Design the armrest of an outdoor folding chair, 40,000 a year, on which a person getting up presses with 540 N; in the static test, the push on the chair's back also bends its rear end by about 78 Nm. It starts at the flat front face of a rear post 35 mm wide; from that face, the front leg's ledge begins at 421.5 mm and ends at 437.5 mm against an upright tongue 2 mm thick. The tongue is 35 mm wide and stands 24 mm above the ledge, with a half-round top of 17.5 mm radius, and the armrest should run flush into it; post and leg are of weldable aluminium, and the whole side frame is powder coated.

A hand wants a round top, while the ledge wants a flat underside. The section is therefore half-round above and flat below, 35 x 24 mm, matching the tongue. Its own extrusion gives that shape with an even 2 mm wall. After that it only needs sawing square to 437.5 mm and one drilled hole.

With 540 N at mid-length, the bending is at most 540 × 421 / 4 = 57 Nm. On a section modulus of about 1,000 mm³ that is 57 MPa, against 240 for 6061-T6 away from the welds. The 78 Nm at the post gives 78 MPa beside the weld, where 115 remains. The alloy also welds readily to the aluminium post and leg.

Post and tongue close both ends once welded. A 4 mm hole in the underside, 30 mm from the post, vents the hollow during welding and coating and drains it afterwards.

The part in CadQuery (millimetres):

```python
"""Arm, standing on its post end: z runs from the post's face to the tongue, y is up in the chair."""

import cadquery as cq

FACE_Y = 210
LEG_W = 35
LEG_D = 18
WALL = 2  # of legs and arms
ARM_H = 24
ARM_R = 0.5
DRAIN_D, DRAIN_AT = 4, 30  # vent and drain in the underside, from the post
NUT_K = 1.5
REAR_Y = FACE_Y + LEG_D / 2
FRONT_Y = -REAR_Y - NUT_K
ARM_L = REAR_Y - FRONT_Y - WALL


def arm_section(inset=0):
    half, spring = LEG_W / 2 - inset, ARM_H - LEG_W / 2
    return (
        cq.Sketch()
        .segment((-half, spring), (-half, inset))
        .segment((half, inset))
        .segment((half, spring))
        .arc((half, spring), (0, spring + half), (-half, spring))
        .assemble()
        .vertices("<Y")
        .fillet(ARM_R)
    )


bore = cq.Workplane("XY").placeSketch(arm_section(WALL)).extrude(ARM_L)
drain = (
    cq.Workplane("XZ")
    .center(0, DRAIN_AT)
    .circle(DRAIN_D / 2)
    .extrude(-2 * WALL)
)
arm = (
    cq.Workplane("XY")
    .placeSketch(arm_section())
    .extrude(ARM_L)
    .cut(bore)
    .cut(drain)
)

result = arm
```
